A wheel-handling robot turns on this foot. Heights are from the floor plate, radii from the turning axis, angles from the front.
- Reducer output above: 296 mm across, face at height 171; twelve M16 on 176 mm, starting at 15°; 12 mm dowel at radius 116, 0°; grease outlet at radius 134, −120°.
- Floor plate: M20 threads in four pairs, 90 mm apart, at radius 308 on the diagonals; two 16 mm pins between one opposite set.
- A stop block, 28 mm wide, 20 deep and 56° long between the centres of its round ends, slides on radius 190 by 49° either way from the front. It may end with 163 kN at radius 201.
- Connector panel at the rear, 232 × 146 mm, 295 mm from the axis, centred at height 84; six M6 screws, 64 mm apart in height and 214 across.
- A 27 mm harness runs from panel to axis.
- Overturning 12 kNm.
- Stay below height 176 and within radius 365.
- 40 a year; one pattern affordable.

The stop block decides the material. Its groove ends in a face of about 28 × 20 mm, which 163 × 201 / 190 = 172 kN presses with 308 MPa. Cast iron takes that in compression, while 6061 aluminium would yield. Iron also lets one sand casting form cone, feet and connector box, which would be a long job from solid at 40 a year.

The casting is open below, so a core shapes the inside and the harness lies free. Walls are about 20 mm with 2° of draft on the feet. The deck under the reducer is 45 mm thick and has a 110 mm hole for the cables. The top is milled at 175 mm, with a recess of 4 mm that centres the reducer.

Each foot is spot-faced to 25 mm for its two M20 screws, which pull 12,000 / (4 × 0.311) = 9.6 kN at full overturning. A 184 × 112 mm window behind the panel lets the harness in. Two drilled holes meet inside the deck and lead old grease out through the flank.

The model, in CadQuery:

```python
"""Base."""

import math
import cadquery as cq

LEAD = 0.8  # lead-in chamfer
CORNER_R, BLEND_R = 12, 5  # inside corners of the milled window and of the casting
PITCH = {3: 0.5, 4: 0.7, 5: 0.8, 6: 1, 8: 1.25, 10: 1.5, 12: 1.75, 16: 2, 20: 2.5}  # ISO 261
CLEARANCE = {3: 3.4, 4: 4.5, 5: 5.5, 6: 6.6, 8: 9, 10: 11, 12: 13.5, 16: 17.5, 20: 22}  # ISO 273
CORD, CORD_SEAT = 3, 2.4  # O-rings, and the depth they are pressed into
ZERO_D, ZERO_DEEP = 6, 8  # the holes by which each joint is set to zero
EARTH_D = 6
EARTH_DEEP = 11
EARTH_SPOT_D = 18
EARTH_SPOT_DEEP = 0.5
BASE_H, BASE_FOOT_D, BASE_TOP_D, BASE_RIM_D, BASE_RIM_H = 175, 530, 446, 548, 20
BASE_WALL, BASE_DECK_Z, BASE_PAD_D, BASE_PAD_H, BASE_HOLE_D, DRAFT = 18, 126, 330, 6, 110, 2
FOOT_R, FOOT_W, FOOT_H, FOOT_BOLT_R, FOOT_BOLT_GAP = 342, 136, 25, 308, 90
FOOT_PIN_D = 16
BOX_X, BOX_W, BOX_H, BOX_ROOM_H = -295, 250, 165, 142
PANEL_W = 232
PANEL_H = 146
PANEL_Z = 84
PANEL_INSET = 9
WINDOW_W, WINDOW_H = 184, 112
OUTPUT_D, OUTPUT_REACH = 296, 84  # of the main reducer
OUTPUT_SCREWS = 12
OUTPUT_PCD, OUTPUT_DOWEL_R, OUTPUT_RECESS = 176, 116, 4
STOP_MARGIN = 1
LUG_REACH = 29
SLIDER_R, SLIDER_W, SLIDER_HALF, SLIDER_SUNK, SLIDER_PLAY, SLIDER_REACH = 190, 28, 28, 20, 0.4, 19
SLIDER_TRAVEL = LUG_REACH + SLIDER_REACH + STOP_MARGIN  # how far the stop block slides either way, so that the robot can make a full turn
DRAIN_R, DRAIN_ANGLE, DRAIN_D, DRAIN_RING_D, DRAIN_Z, DRAIN_MOUTH_R = 134, -120, 8.5, 10, 148, 231  # old grease leaves the reducer through its output
DRAIN_DOWN, DRAIN_ACROSS = 28, DRAIN_MOUTH_R - DRAIN_R + 4  # the two holes that meet in the base
TABLE_Z = 255
BRACKET_HOLE_X = 64
BRACKET_HOLE_GAP = 20


def polar(r, angle):
    return r * math.cos(math.radians(angle)), r * math.sin(math.radians(angle))


OUTPUT_Z = TABLE_Z - OUTPUT_REACH
FEET = cq.Plane((0, 0, 0), (1, 1, 0), (0, 0, 1))  # x and y along the feet
PANEL = cq.Plane((BOX_X, 0, PANEL_Z), (0, 0, 1), (-1, 0, 0))
BASE_BRACKET = cq.Plane((-135, 0, BASE_DECK_Z), (0, 1, 0), (0, 0, -1))
CABLE_GUIDE = cq.Plane((0, 0, BASE_DECK_Z), (1, 0, 0), (0, 0, -1))
BASE_EARTH = cq.Plane((-120, -85, BASE_DECK_Z + EARTH_SPOT_DEEP), (-1, 0, 0), (0, 0, -1))
FOOT_EARTH = cq.Plane((*polar(285, -135), FOOT_H + 2 - EARTH_SPOT_DEEP), (1, 0, 0), (0, 0, 1))
FOOT_BOLTS = [(i * FOOT_BOLT_R, j * FOOT_BOLT_GAP / 2) for i in (-1, 1) for j in (-1, 1)]
FOOT_BOLTS += [(y, x) for x, y in FOOT_BOLTS]
FOOT_PINS = [(-FOOT_BOLT_R, 0), (FOOT_BOLT_R, 0)]
FOOT_JACKS = [(0, -FOOT_BOLT_R), (0, FOOT_BOLT_R)]
BRACKET_HOLES = [(BRACKET_HOLE_X, -BRACKET_HOLE_GAP / 2), (BRACKET_HOLE_X, BRACKET_HOLE_GAP / 2)]
BASE_DRAIN = cq.Plane((*polar(DRAIN_MOUTH_R, DRAIN_ANGLE), DRAIN_Z), (0, 0, 1), (*polar(1, DRAIN_ANGLE), 0))
BASE_ZERO = cq.Plane((0, -BASE_TOP_D / 2 - 3, BASE_H - 18), (1, 0, 0), (0, -1, 0))


def rounded(length, width, radius):
    return cq.Sketch().rect(length, width).vertices().fillet(radius)


def turned(profile):
    """Revolves corners (diameter, z) or (diameter, z, chamfer) about z."""
    corners = [cq.Vector(row[0] / 2, row[1]) for row in profile]
    points = []
    for k, (corner, row) in enumerate(zip(corners, profile)):
        neighbours = corners[k - 1], corners[(k + 1) % len(corners)]
        points += [corner + (n - corner).normalized() * row[2] for n in neighbours] if len(row) > 2 else [corner]
    return cq.Workplane("XZ").polyline(points).close().revolve(360, (0, 0, 0), (0, 1, 0))


def placed(places, profile):
    """The turned profile at every point of a workplane."""
    solid = turned(profile).val()
    return places.eachpoint(lambda loc: solid.moved(loc), True)


def drilled(places, d, depth):
    """Blind holes with the drill's point."""
    return placed(places, [(0, 0), (d, 0), (d, -depth), (0, -depth - 0.3 * d)])


def tapped(places, d, depth):
    """Blind threads, drilled two pitches deeper."""
    core, floor = round(d - PITCH[d] + 0.01, 1), depth + 2 * PITCH[d]
    return placed(places, [(0, 0), (d, 0), (d, -depth), (core, -depth), (core, -floor), (0, -floor - 0.3 * core)])


def reamed(places, d, depth):
    """Blind dowel holes, drilled a little smaller and deeper."""
    return placed(places, [(0, 0), (d, 0), (d, -depth), (d - 0.5, -depth), (d - 0.5, -depth - 1), (0, -depth - 1 - 0.3 * (d - 0.5))])


def arc_slot(r, width, half, z0, z1):
    inner, outer = r - width / 2, r + width / 2
    (x, y), (dx, dy) = polar(r, half), polar(width / 2, half + 90)
    return (
        cq.Workplane(origin=(0, 0, z0))
        .moveTo(*polar(outer, -half))
        .threePointArc((outer, 0), polar(outer, half))
        .threePointArc((x + dx, y + dy), polar(inner, half))
        .threePointArc((inner, 0), polar(inner, -half))
        .threePointArc((x + dx, -y - dy), polar(outer, -half))
        .close()
        .extrude(z1 - z0)
    )


def base_casting():
    """The base as it leaves the sand, open below."""
    roof = BASE_DECK_Z + BASE_PAD_H
    casting = turned([(0, 0), (BASE_RIM_D, 0), (BASE_RIM_D - BASE_RIM_H / 10, BASE_RIM_H, 3), (BASE_FOOT_D, BASE_RIM_H, 3),
                      (BASE_TOP_D, BASE_H - 8), (BASE_TOP_D - 16, BASE_H), (0, BASE_H)])
    for length, width in ((2 * FOOT_R, FOOT_W), (FOOT_W, 2 * FOOT_R)):
        feet = cq.Workplane(FEET).placeSketch(rounded(length, width, 24)).extrude(FOOT_H + 2, taper=DRAFT)
        casting = casting.union(feet)
    box_l = 5.5 - BOX_X
    box = cq.Workplane(origin=(-box_l / 2, 0, 0)).placeSketch(rounded(box_l, BOX_W, 10)).extrude(BOX_H, taper=DRAFT / 2)
    casting = casting.union(box)
    # roots of the feet
    casting = casting.edges("%CIRCLE").filter(
        lambda e: abs(e.Center().z - FOOT_H - 2) < 0.1 and e.radius() > BASE_TOP_D / 2
    ).fillet(BLEND_R)
    casting = casting.cut(turned([
        (0, 0), (BASE_FOOT_D - 2 * BASE_WALL, 0), (BASE_FOOT_D - 2 * BASE_WALL - roof / 2, roof, 8),
        (BASE_PAD_D + 2 * BASE_PAD_H, roof), (BASE_PAD_D, BASE_DECK_Z), (0, BASE_DECK_Z)]))
    room_l = -BOX_X - BASE_WALL - BASE_PAD_D / 2 - 10
    room = (
        cq.Workplane(origin=(BOX_X + BASE_WALL + room_l / 2, 0, 0))
        .placeSketch(rounded(room_l, WINDOW_W + 20, 12))
        .extrude(BOX_ROOM_H, taper=DRAFT)
        .faces(">Z").edges().fillet(BLEND_R)
    )
    return casting.cut(room)


base = base_casting()

# panel face and window
base = base.cut(cq.Workplane(PANEL).rect(2 * BOX_H, 2 * BOX_W).extrude(20))
base = base.cut(cq.Workplane(PANEL).placeSketch(rounded(WINDOW_H, WINDOW_W, CORNER_R)).extrude(-BASE_WALL - 6))

# seat of the reducer's output: recess, cable hole, screw holes, dowel, and the seat of the grease drain's O-ring
output = cq.Workplane(origin=(0, 0, OUTPUT_Z))
drain = output.pushPoints([polar(DRAIN_R, DRAIN_ANGLE)])
base = (
    base
    .cut(turned([(0, BASE_H), (OUTPUT_D + 2 * LEAD, BASE_H), (OUTPUT_D, BASE_H - LEAD), (OUTPUT_D, BASE_H - OUTPUT_RECESS),
                 (BASE_HOLE_D, BASE_H - OUTPUT_RECESS), (BASE_HOLE_D, BASE_DECK_Z), (0, BASE_DECK_Z)]))
    .cut(output.polarArray(OUTPUT_PCD / 2, 15, 360, OUTPUT_SCREWS).circle(CLEARANCE[16] / 2).extrude(BASE_DECK_Z - OUTPUT_Z))
    .cut(reamed(output.pushPoints([(OUTPUT_DOWEL_R, 0)]), 12, 16))
    .cut(drain.circle((DRAIN_RING_D + 2 * CORD + 1) / 2).extrude(-CORD_SEAT))
)

# feet
feet = cq.Workplane(FEET)
base = (
    base
    .cut(feet.pushPoints(FOOT_BOLTS).circle(CLEARANCE[20] / 2).extrude(FOOT_H))
    .cut(feet.workplane(offset=FOOT_H).pushPoints(FOOT_BOLTS).circle(20).extrude(2))  # spot faces
    .cut(placed(feet.pushPoints(FOOT_PINS),
                [(0, 0), (FOOT_PIN_D + 2, 0), (FOOT_PIN_D, 1), (FOOT_PIN_D, FOOT_H + 2), (0, FOOT_H + 2)]))
    .cut(feet.pushPoints(FOOT_JACKS).circle(8).extrude(FOOT_H + 2))
)

base = base.cut(arc_slot(SLIDER_R, SLIDER_W + SLIDER_PLAY, SLIDER_HALF + SLIDER_TRAVEL, BASE_H - SLIDER_SUNK, BASE_H))
base = base.cut(drilled(cq.Workplane(BASE_ZERO), ZERO_D, ZERO_DEEP))
base = base.cut(tapped(cq.Workplane(PANEL).rarray(PANEL_H / 2 - PANEL_INSET, PANEL_W - 2 * PANEL_INSET, 3, 2), 6, 12))
for bracket in (BASE_BRACKET, CABLE_GUIDE):
    base = base.cut(tapped(cq.Workplane(bracket).pushPoints(BRACKET_HOLES), 5, 11))
for earth in (BASE_EARTH, FOOT_EARTH):
    base = base.cut(cq.Workplane(earth).circle(EARTH_SPOT_D / 2).extrude(EARTH_SPOT_DEEP))
    base = base.cut(tapped(cq.Workplane(earth), EARTH_D, EARTH_DEEP))

# grease drain
base = (
    base
    .cut(drilled(drain, DRAIN_D, DRAIN_DOWN))
    .cut(drilled(cq.Workplane(BASE_DRAIN), DRAIN_D, DRAIN_ACROSS))
    .cut(cq.Workplane(BASE_DRAIN).circle(5).extrude(-18))
)

result = base
```
